The battery of our ward robot comes out through a doorway in the rear of its plastic skirt. Please design the door, 200 a year.

The skirt is made in two halves that meet at the centreline, and the door must also tie them together there. Datum is the middle of four M5 threads in the skirt, 190 apart across and 96 apart up the face. The doorway reaches 82 to each side and 57 up. Its lower part is closed by a block whose top edge lies 69 below the datum. Two sensor holes of 8.5 mm sit 79 above it, 42 to each side, and must stay open. The skirt's face is flat for 120 to each side.

The door carries no battery load, only knocks and daily wiping with disinfectant. The threads may sit half a millimetre out of place, since the skirt is a thin moulded cover.

Since the face is flat, the door can be a flat plate: 3 mm white ABS, cut from sheet on a CNC router, with no mould and no coating. It must not be laser cut: ABS melts and browns at the edge, and its fumes are poisonous. It lies on the outside, so the doorway's edge needs no rebate.

At 212 x 136 it overlaps the doorway by 24 at each side, which leaves room for the screws outside the opening, and by 11 at the top. Its lower edge ends 1 mm above the block. The upper edge is at 68, and the sensor holes begin at about 75, so they stay clear.

Four holes on 190 x 96 put two screws into each half of the skirt, and the plate bridges the joint between them. The holes are 6.5 for M5 screws, which gives 0.75 all round for threads that are out of place. Corners have a 12 mm radius, so that no point catches a cloth.

CAD program (FreeCAD, mm):

```python
"""Rear door."""

import FreeCAD as App
import Part
from FreeCAD import Vector

SIDES = (-1, 1)


def grid(centre, along, across):
    """The four holes of a rectangular pattern."""
    return [(centre[0] + i * along / 2, centre[1] + j * across / 2) for i in SIDES for j in SIDES]


WIDE = {4: 5.5, 5: 6.5, 6: 7}  # in plastic covers and across folds
WALL = 3
DOOR = (212, 136)
DOOR_SCREWS = grid((0, 0), 190, 96)

door = Part.makeBox(DOOR[0], DOOR[1], WALL, Vector(-DOOR[0] / 2, -DOOR[1] / 2, 0))
corners = [
    e
    for e in door.Edges
    if abs(e.Vertexes[0].Z - e.Vertexes[-1].Z) > WALL / 2
]
door = door.makeFillet(12, corners)

holes = [Part.makeCylinder(WIDE[5] / 2, WALL + 2, Vector(x, y, -1)) for x, y in DOOR_SCREWS]
door = door.cut(holes)

result = door
Part.show(result)
```
